Sixty of these a year carry the castors of a hospital disinfection tower, three to each tower, outside the walls of its base. Each bolts to a flat vertical wall through four M6 threads in a steel plate behind it, at ±21 mm from the centre line and 47 and 68 mm above the floor, and holds a castor with an M8 x 15 stem whose axis stands 92 mm out from the wall and whose top face is 87 mm above the floor. The wheel trails 24 mm and may point outward when a foot on the tower loads it with 450 N; the castor sweeps a 74 mm radius, and wet mopping reaches the part.

The worst moment is in the upright leg just under the bend: 450 N × (92 + 24 − 2.5) mm = 51 N·m. A strip 70 mm wide and 5 mm thick has 292 mm³, which gives 175 MPa against 235 MPa for S235. At 4 mm it would reach 275 MPa and stay bent.

So the bracket is one laser-cut piece of 5 mm steel with one bend, powder coated against the mop water. Its upper leg lies flat on the castor's top face and ends in a 35 mm radius round the stem, so no corner sticks out at ankle height. The stem's 15 mm passes 5 mm of steel and leaves 10 mm for washer and nut.

The upright leg is only 5 mm deep and lies in the 18 mm that the castor's sweep leaves at the wall. Its foot stops 35 mm above the floor.

The part in build123d (millimetres):

```python
"""Castor bracket. In the frame of its wall: y up from the floor, z outward."""

from build123d import *

SHORT_APOTHEM = 258
CLEAR = {3: 3.4, 4: 4.5, 5: 5.5, 6: 6.6, 8: 8.5}
CASTOR_H = 87
CASTOR_R = 350
STEM_D = 8
BRACKET_W, BRACKET_T, BRACKET_BEND, BRACKET_BOTTOM = 70, 5, 5, 35
BRACKET_BOLTS = [(x, z) for z in (47, 68) for x in (-21, 21)]
BRACKET_REACH = CASTOR_R - SHORT_APOTHEM
UP, DOWN = (Align.CENTER, Align.CENTER, Align.MIN), (Align.CENTER, Align.CENTER, Align.MAX)

top = CASTOR_H + BRACKET_T
with BuildPart() as bracket:
    with BuildSketch(Plane.ZY) as section:
        Polygon((0, BRACKET_BOTTOM), (BRACKET_T, BRACKET_BOTTOM), (BRACKET_T, CASTOR_H), (BRACKET_REACH, CASTOR_H), (BRACKET_REACH, top), (0, top), align=None)
        fillet(section.vertices().sort_by_distance((BRACKET_T, CASTOR_H))[0], BRACKET_BEND)
        fillet(section.vertices().sort_by_distance((0, top))[0], BRACKET_BEND + BRACKET_T)
    extrude(amount=BRACKET_W / 2, both=True)
    fillet(bracket.edges().filter_by(Axis.Z).group_by(Axis.Y)[0], BRACKET_T)
    with Locations(Location((0, top, BRACKET_REACH), (-90, 0, 0))):
        Cylinder(BRACKET_W / 2, BRACKET_T, align=DOWN)
        Cylinder(CLEAR[STEM_D] / 2, BRACKET_T, align=DOWN, mode=Mode.SUBTRACT)
    with Locations(*BRACKET_BOLTS):
        Cylinder(CLEAR[6] / 2, BRACKET_T, align=UP, mode=Mode.SUBTRACT)

result = bracket.part
```
